This link joins the lift joint to the knee of a walking robot's leg. Six are needed a year. Datum: the lift axis is z, x points to the knee, and the lift joint's drum spans z = 66 to 100.

- Drum: lugs with flanks at y = ±11, tips at x = 30 and a ledge at x = 24. M3 threads enter both flanks at x = 27, z = 72, 83 and 94.
- Knee: parallel axis at x = 216, housing radius 32. Its tongue is 22 wide with its tip at x = 178; M3 threads in both flanks at x = 181, z = 91.5 and 110.5.
- A 3 mm loom arrives at x = 27, z = 100 to 108, and leaves into the tongue's tip below z = 103. Its 11.8 x 5 plug passes before the knee is fitted.
- A lid over the loom takes M2 screws at x = 43, 80, 117 and 154, y = ±8. A cover at z = 84 takes M2 at x = 177 and 181.4, y = ±12.8.
- Either joint gives up to 28 N m. Outdoor dust.

Two joints must be held parallel to each other, with a loom protected between them. One piece of 7075-T6, milled from a block on six sides, avoids a joint in the load path.

Both ends are forks. Their cheeks are 4 mm thick and straddle lugs and tongue with 0.03 mm of play a side, so ten M3 screws clamp without bending them far. Between them runs a beam 22 mm wide and 15 mm deep, and a gusset carries the saddle's depth into it.

The loom lies in a channel 9 mm wide, open at the top so that it can be laid in. The channel ends in a 15 mm square bay, where the plug turns into a 14 x 7 mm window towards the knee. That bay is the weakest section: 28 N m bends it at about 33 MPa, far below what the alloy bears. Shallow slots, 2 mm wide and 0.8 mm deep, line the sides and back.

The model, in CadQuery:

```python
"""Thigh."""

import math
import cadquery as cq


def both_sides(half, spots, *sizes):
    """Holes that run in from y = half and y = -half, at these (x, z)."""
    return [([(x, s * half, z) for x, z in spots], (0, -s, 0), *sizes) for s in (1, -1)]


PZ = (0, 0, 1)
NZ = (0, 0, -1)
PITCH = {2: 0.4, 2.5: 0.45, 3: 0.5, 4: 0.7, 6: 1}
THIGH = 216  # lift axis to knee axis
DRUM_START = 66
OUTPUT = 100
TONGUE_HALF = 11
TONGUE_TOP = 38
REACH = 41  # knee's axis to the back of its fork
CHEEK_HALF, CHEEK_LOW, CHEEK_PLAY = 15, 32.3, 0.03
CROSS_X, CROSS_STEP = 35, 9.5  # screws through a link's cheeks into the tongue
NOTCH_SPOTS = [(x, s * 12.8) for x in (34.6, 39) for s in (-1, 1)]  # the screws of the cover under the knee's fork: distance from the knee's axis, and y
LUG_TOP = 30
LUG_LEDGE = 24
LUG_SCREW_X = 27
LUGS = (72, 83, 94)
CONNECTOR_LENGTH, CHEEK_ROUND = 34, 1
LOOM_WINDOW = (14, 7, 2.2)
DUCT = (-16, 27)
DUCT_TOP = 108
BEAM_HALF, BEAM_LOW, BEAM_MID = 11, 93, 101  # half width; z of its back, and of the knee's mount
BEAM_WAY, BEAM_CHANNEL = 98.5, 9  # the loom's channel: z of its floor, width
SADDLE_BACK, GUSSET = 35, (74, 62)  # the gusset runs from this z on the saddle to this x on the beam
FORK = THIGH - REACH
THIGH_BAYS, THIGH_BAY, THIGH_SLOT, SLOT_DEPTH = [63 + 18.5 * k for k in range(6)], 15.5, 2, 0.8
GUSSET_SLOTS = [((38, z), (end, z)) for z, end in ((104.5, 59), (100.5, 59), (96.5, 59), (92.5, 56), (88.5, 50), (84.5, 44.5))]
SIDE_SLOTS, BACK_SLOTS = (96.5, 100.5, 104.5), (-7.5, -2.5, 2.5, 7.5)
RAMP_SLOTS = [[(x, y, GUSSET[0] + (BEAM_LOW - GUSSET[0]) * (x - SADDLE_BACK) / (GUSSET[1] - SADDLE_BACK)) for x in (41, 58)] for y in BACK_SLOTS]  # on the gusset's slope
THIGH_LID_SPOTS = [(x, y) for x in (43, 80, 117, 154) for y in (-8, 8)]
THIGH_TAPS = ([(*p, DUCT_TOP) for p in THIGH_LID_SPOTS], NZ, 2, 6, 4.8)
SADDLE_HOLES = both_sides(CHEEK_HALF, [(LUG_SCREW_X, z) for z in LUGS], 3.2, CHEEK_HALF - TONGUE_HALF)
FORK_HOLES = both_sides(CHEEK_HALF, [(THIGH - CROSS_X, BEAM_MID + s * CROSS_STEP) for s in (-1, 1)], 3.2, CHEEK_HALF - TONGUE_HALF)
FORK_TAPS = ([(THIGH - x, y, BEAM_MID - CONNECTOR_LENGTH / 2) for x, y in NOTCH_SPOTS], PZ, 2, 5.2, 4.2)
CHANNEL_END, PLUG_BAY, FORK_WAY = FORK - 3, 15, 102.2  # the channel ends in a square bay, from which a window at this z leads to the knee


def block(x, y, z):
    """A box between these limits; a single number stands for plus and minus."""
    spans = [sorted(v) if isinstance(v, tuple) else (-v, v) for v in (x, y, z)]
    return cq.Workplane("XY").box(*(b - a for a, b in spans)).translate(tuple((a + b) / 2 for a, b in spans))


def slots(lines, width, plane, start, end):
    """Round-ended slots along the plane's x, each from one centre to the other."""
    faces = cq.Workplane(plane).workplane(offset=start)
    for a, b in lines:
        faces = faces.moveTo((a[0] + b[0]) / 2, a[1]).slot2D(math.dist(a, b) + width, width)
    return faces.extrude(end - start)


def pegs(spots, way, d, length):
    """Cylinders that start at these spots and run this way."""
    return cq.Compound.makeCompound(
        [cq.Solid.makeCylinder(d / 2, length, cq.Vector(*spot), cq.Vector(*way)) for spot in spots]
    )


def drill(body, spots, way, d, depth, thread=0):
    """Cuts a set of like holes, given by their mouths, the way they run into the piece, and their sizes."""
    body = body.cut(pegs(spots, way, d - (PITCH[d] if thread else 0), depth))
    if thread:  # tapped so deep; d is then the thread's size
        body = body.cut(pegs(spots, way, d, thread))
    return body


def thigh_slots(rows):
    return [((x + THIGH_SLOT / 2, v), (x + THIGH_BAY - THIGH_SLOT / 2, v)) for x in THIGH_BAYS for v in rows]


fork_end, half = THIGH - CHEEK_LOW, CONNECTOR_LENGTH / 2
thigh = (
    cq.Workplane("XZ")
    .polyline([(LUG_LEDGE, DRUM_START), (SADDLE_BACK, DRUM_START), (SADDLE_BACK, GUSSET[0]), (GUSSET[1], BEAM_LOW), (FORK, BEAM_LOW), (FORK, BEAM_MID - half),
               (fork_end, BEAM_MID - half), (fork_end, BEAM_MID + half), (FORK, BEAM_MID + half), (FORK, DUCT_TOP), (DUCT[1], DUCT_TOP), (DUCT[1], OUTPUT), (LUG_LEDGE, OUTPUT)])
    .close()
    .extrude(CHEEK_HALF, both=True)
    .edges("|Y")
    .filter(lambda e: e.Center().x > FORK - 0.01 and abs(abs(e.Center().z - BEAM_MID) - half) < 0.01)
    .fillet(CHEEK_ROUND)
    .edges("|Y")
    .filter(lambda e: abs(e.Center().z - GUSSET[0]) < 0.01 or abs(e.Center().x - GUSSET[1]) < 0.01)
    .fillet(6.5)
)

for s in (-1, 1):
    thigh = thigh.cut(block((SADDLE_BACK, FORK), (s * BEAM_HALF, s * CHEEK_HALF), (DRUM_START, DUCT_TOP)))
    thigh = thigh.cut(slots(thigh_slots(SIDE_SLOTS) + GUSSET_SLOTS, THIGH_SLOT, "XZ", s * (BEAM_HALF - SLOT_DEPTH), s * BEAM_HALF))
thigh = thigh.cut(slots(thigh_slots(BACK_SLOTS), THIGH_SLOT, "XY", BEAM_LOW, BEAM_LOW + SLOT_DEPTH))

for a, b in RAMP_SLOTS:  # an end mill that runs down a slope leaves a round floor
    ends = [(x, y, z + SLOT_DEPTH) for x, y, z in (a, b)]
    trench = (
        cq.Workplane("XZ", origin=(0, a[1], 0))
        .polyline([(x, z) for x, _, z in ends] + [(x, DRUM_START) for x, _, _ in ends[::-1]])
        .close()
        .extrude(THIGH_SLOT / 2, both=True)
    )
    floor = cq.Solid.extrudeLinear(
        cq.Wire.makeCircle(THIGH_SLOT / 2 - 0.02, cq.Vector(*ends[0]), cq.Vector(*PZ)),
        [],
        cq.Vector(*ends[1]) - cq.Vector(*ends[0]),
    )
    thigh = thigh.cut(trench).cut(pegs(ends, NZ, THIGH_SLOT - 0.02, 5)).cut(floor)

thigh = thigh.cut(block((0, LUG_TOP), TONGUE_HALF + CHEEK_PLAY, (DRUM_START, DUCT_TOP)))
thigh = thigh.cut(block((THIGH - TONGUE_TOP, THIGH), TONGUE_HALF + CHEEK_PLAY, (DRUM_START, 130)))

width, height, corner = LOOM_WINDOW
bay_x = CHANNEL_END - PLUG_BAY / 2
plug_bay = (
    cq.Workplane("XY", origin=(bay_x, 0, BEAM_WAY))
    .rect(PLUG_BAY, PLUG_BAY)
    .extrude(DUCT_TOP - BEAM_WAY)
    .edges("|Z")
    .fillet(corner)
)
window = (
    cq.Workplane("YZ", origin=(bay_x, 0, FORK_WAY))
    .rect(width, height)
    .extrude(THIGH - TONGUE_TOP - bay_x)
    .edges("|X")
    .fillet(corner)
)
thigh = thigh.cut(slots([((LUG_LEDGE, 0), (bay_x, 0))], BEAM_CHANNEL, "XY", BEAM_WAY, DUCT_TOP))
thigh = thigh.cut(plug_bay).cut(window)

for holes in (THIGH_TAPS, FORK_TAPS, *SADDLE_HOLES, *FORK_HOLES):
    thigh = drill(thigh, *holes)

result = thigh
```
